We need the sheet for a servo motor's stator, which is built from twelve identical 30° segments, each wound before the ring is closed. Radii are from the motor's axis. The ring is shrunk into a 56 mm bore. The rotor inside it measures 38.2 mm and must turn freely. A segment is 17.5 mm long along the shaft and carries 0.12 mWb at the crest, alternating at up to 542 Hz.

The segments must join by sliding along the shaft and then hold together without a fixture. On a segment's centre line, an end insulator locates with a peg of 1.37 mm at radius 26, and a 1.5 mm pin in the housing's wall points inward to radius 27.4. The winding runs hot, at about 110 °C. We use 588 of these sheets a motor, or 58.8 million a year.

542 Hz calls for thin sheet, so this is 0.35 mm M270-35A, and at 58.8 million a year it is stamped. Three half-sheared pegs, 0.02 mm tight in the next sheet's pits, let the die deliver stacked teeth.

The tooth is 4.4 mm wide: 0.12 mWb / (4.4 x 17.5 mm²) = 1.6 T. The yoke carries half of that flux and is about 2.25 mm deep at the joint, so it works at about 1.5 T. The shoe is 7.6 mm wide, and the 39 mm bore leaves 0.4 mm of air round the rotor.

A round-headed tongue of 1.07 mm on one side enters a 1.10 mm groove in the neighbour. It slides in along the shaft but can't pull out sideways. The outside is 56.05 mm for the shrink fit. A 1.5 mm hole takes the insulator's peg, and a groove 1.7 mm wide in the back clears the housing's pin.

The part in CadQuery (millimetres):

```python
"""Stator lamination."""

import math
import cadquery as cq

EDGE = 0.3
PLAY = 0.1
SLIP = 0.03
LIGHT = 0.02
TEETH = 12
STATOR_OD = 56
STATOR_BORE = 39
SHRINK_OVER = 0.05  # the ring of teeth over the housing's bore; 0.02 is left at full heat
SHEET = 0.35
LOCK_D, LOCK_H = 1, 0.2  # half-sheared pegs, by which the die stacks the sheets into packs
TOOTH_W, SHOE_W, SHOE_X, YOKE_X, SLOT_R = 4.4, 7.6, 20.3, 24.9, 0.3
TONGUE_D, TONGUE_R, TONGUE_OUT, TONGUE_ROOT = 1.1, 26.9, 0.5, 0.15  # a round head on a neck, which can't leave its groove sideways
TOOTH_LOCKS = [(21.5, 0), (26.3, 3), (26.3, -3)]
PEG_D = 1.5
PEG_X = 26
CLOCK_D = 1.5
CLOCK_L = 3
CLOCK_R = 27.4


def slope(degrees):
    return math.tan(math.radians(degrees))


def polar(radius, degrees):
    return radius * math.cos(math.radians(degrees)), radius * math.sin(math.radians(degrees))


def round_bar(diameter, degrees):
    return (
        cq.Workplane("XY")
        .transformed(rotate=(0, 0, degrees))
        .moveTo(TONGUE_R, TONGUE_OUT)
        .circle(diameter / 2)
        .extrude(SHEET)
    )


def tooth_outline():
    """One tooth with its share of the yoke. Its tongue slides into its neighbour's groove along the shaft, and holds the ring closed"""
    half, far = 180 / TEETH, STATOR_OD
    side = [(STATOR_BORE / 4, SHOE_W / 2), (SHOE_X, SHOE_W / 2), (SHOE_X, TOOTH_W / 2), (YOKE_X, TOOTH_W / 2), (YOKE_X, YOKE_X * slope(half)), polar(far, half)]
    tongue = round_bar(TONGUE_D - SLIP, half)
    groove = round_bar(TONGUE_D, -half)
    ring = cq.Workplane("XY").circle((STATOR_OD + SHRINK_OVER) / 2).circle(STATOR_BORE / 2).extrude(SHEET)
    clock = (
        cq.Workplane("XY")
        .box(CLOCK_L, CLOCK_D + 2 * PLAY, SHEET, centered=(False, True, False))
        .edges("|Z")
        .fillet(EDGE / 2)
        .translate((CLOCK_R - PLAY, 0, 0))
    )

    def at_tongue(edge):
        c = edge.Center()
        return abs(abs(c.y) - c.x * slope(half)) < 0.001 and abs(math.hypot(c.x, c.y) - TONGUE_R) < TONGUE_D / 2

    return (
        cq.Workplane("XY")
        .polyline([(x, -y) for x, y in side] + side[::-1])
        .close()
        .extrude(SHEET)
        .edges("|Z")
        .filter(lambda e: abs(abs(e.Center().y) - TOOTH_W / 2) < 0.01)
        .fillet(SLOT_R)
        .intersect(ring)
        .union(tongue)
        .cut(groove)
        .edges("|Z")
        .filter(at_tongue)
        .fillet(TONGUE_ROOT)
        .cut(cq.Workplane("XY").moveTo(PEG_X, 0).circle(PEG_D / 2).extrude(SHEET))
        .cut(clock)
    )


locks = cq.Workplane("XY").pushPoints(TOOTH_LOCKS)

sheet = (
    tooth_outline()
    .union(locks.circle((LOCK_D + LIGHT) / 2).extrude(SHEET + LOCK_H))
    .cut(cq.Workplane("XY").pushPoints(TOOTH_LOCKS).circle(LOCK_D / 2).extrude(LOCK_H))
)

result = sheet
```
